This is the floor of a 250 kg inspection robot, and a steel box-tube frame is welded onto it. Dimensions run from its centre, x aft. It must fit inside a skin measuring 947 × 647 mm with R88.5 corners. Tyres 200 × 45 mm turn at (0, ±265.5), their axle 60 mm above the underside and moving ±9 mm vertically. Casters sweep 162 mm circles at (±348, ±205); the rear ones also shift ±3.5 mm along x. Two pivot blocks at (150, ±222) each bring 950 N, two M8 screws at y ±24 and two 6 mm dowels at (13, 27) and (−13, −27) from the block's centre. A lift tower takes M8 screws at x −49.5, y ±30 and ±85. A motor plate's M6 screws end here at x −334 and −212, y ±45. A 100 mm brake passes at (−135, 0), above a cover with three M4 screws on a 122 mm circle. Cables to the bumpers and the floor lights pass down through grommets for 16 mm holes, at (−405, −20) and (300, 0) for the bumpers and (−390, ±70) for the lights. Thirty are needed yearly.

The plate has to weld to the frame, hold threads and place the pivot blocks, so it is 8 mm S235, laser-cut flat. Eight millimetres gives an M6 thread 1.3 diameters of length, which does away with nuts under the floor.

The outline is 946 × 646 mm with R88 corners, half a millimetre inside the skin all round. The tyre slots are 190 × 56 mm. At the lowest wheel position the tyre is about 181 mm long at the plate's upper face, which leaves over 4 mm at each end.

The front casters get 168 mm round holes. The rear openings are 186 × 176 mm, longer along x because those casters shift with their rockers. A 108 mm hole passes the brake.

Laser-cut edges aren't accurate enough to locate the pivot blocks. Their dowel holes are reamed to 5.98 mm, so the pins press in here, and the M8 screws only clamp, through 9 mm holes.

The model, in CadQuery:

```python
"""Base plate."""

import math
import cadquery as cq

HALF_LENGTH, HALF_WIDTH, CORNER_R = 475, 325, 90
BASE_T = 8
FLOOR_HOLE, FLOOR_HOLES = 16, {"Front bumper": (-405, -20), "Rear bumper": (300, 0), "Left lights": (-390, -70), "Right lights": (-390, 70)}
WHEEL_W = 45
AXLE_COLLAR = 3
ARM_Y = 204
ARM_T = 36
PIVOT_X = 150
WHEEL_SLOT = (190, 56)
WHEEL_Y = ARM_Y + ARM_T + AXLE_COLLAR + WHEEL_W / 2
DOWEL_D = 6
PIVOT_DOWEL = (13, 27)
CASTER_X = 348
CASTER_Y = 205
CASTER_HOLE_R = (84, 88)
TOWER_X = -62
TOWER_T = 25
GUIDE_HEIGHT = 30
GUIDE_SUNK = 2
CARRIAGE_T = 15
CHEEK_DEPTH = 60
GUIDE_X = TOWER_X + GUIDE_SUNK
CARRIAGE_X = GUIDE_X - GUIDE_HEIGHT - CARRIAGE_T
SCREW_X = CARRIAGE_X - CHEEK_DEPTH / 2
DRIVE_PLATE_X = (-346, -200)
PULLEY_HATCH = 108
HATCH_CIRCLE = 122
CLEARANCE = {3: 3.4, 4: 4.5, 5: 5.5, 6: 6.6, 8: 9, 10: 11}
BOTH = (-1, 1)


def circle_of(d, count, x=0, y=0):
    angles = [2 * math.pi * k / count for k in range(count)]
    return [(x + d / 2 * math.cos(a), y + d / 2 * math.sin(a)) for a in angles]


def rounded(points, width, height, r):
    """Rounded rectangles of the plate's thickness, centred on the points."""
    return cq.Workplane("XY").pushPoints(points).rect(width, height).extrude(BASE_T).edges("|Z").fillet(r)


ROCKER_Y = ARM_Y + ARM_T / 2
PIVOT_SCREWS = [(PIVOT_X, k * ROCKER_Y + j * 24) for k in BOTH for j in BOTH]
PIVOT_DOWELS = [(PIVOT_X + j * PIVOT_DOWEL[0], k * ROCKER_Y + j * PIVOT_DOWEL[1]) for k in BOTH for j in BOTH]
TOWER_FOOT_SCREWS = [(TOWER_X + TOWER_T / 2, y) for y in (-85, -30, 30, 85)]
DRIVE_PLATE_SCREWS = [(x, k * 45) for x in (DRIVE_PLATE_X[0] + 12, DRIVE_PLATE_X[1] - 12) for k in BOTH]
HATCH_SCREWS = circle_of(HATCH_CIRCLE, 3, SCREW_X)
FRONT_CASTER_HOLE, REAR_CASTER_HOLE = [2 * r for r in CASTER_HOLE_R]

wheel_slots = rounded([(0, k * WHEEL_Y) for k in BOTH], *WHEEL_SLOT, 8)
rear_caster_holes = rounded([(CASTER_X, k * CASTER_Y) for k in BOTH], REAR_CASTER_HOLE + 10, REAR_CASTER_HOLE, CASTER_HOLE_R[1] - 2)

result = (
    rounded([(0, 0)], 2 * (HALF_LENGTH - 2), 2 * (HALF_WIDTH - 2), CORNER_R - 2)
    .cut(wheel_slots)
    .cut(rear_caster_holes)
    .faces(">Z")
    .workplane(origin=(0, 0, BASE_T))
    .pushPoints([(-CASTER_X, k * CASTER_Y) for k in BOTH])
    .hole(FRONT_CASTER_HOLE)
    .pushPoints([(SCREW_X, 0)])
    .hole(PULLEY_HATCH)
    .pushPoints(list(FLOOR_HOLES.values()))
    .hole(FLOOR_HOLE)
    .pushPoints(PIVOT_SCREWS + TOWER_FOOT_SCREWS)
    .hole(CLEARANCE[8])
    .pushPoints(PIVOT_DOWELS)
    .hole(DOWEL_D - 0.02)
    # threaded holes, at the thread's full diameter
    .pushPoints(DRIVE_PLATE_SCREWS)
    .hole(6)
    .pushPoints(HATCH_SCREWS)
    .hole(4)
)
```
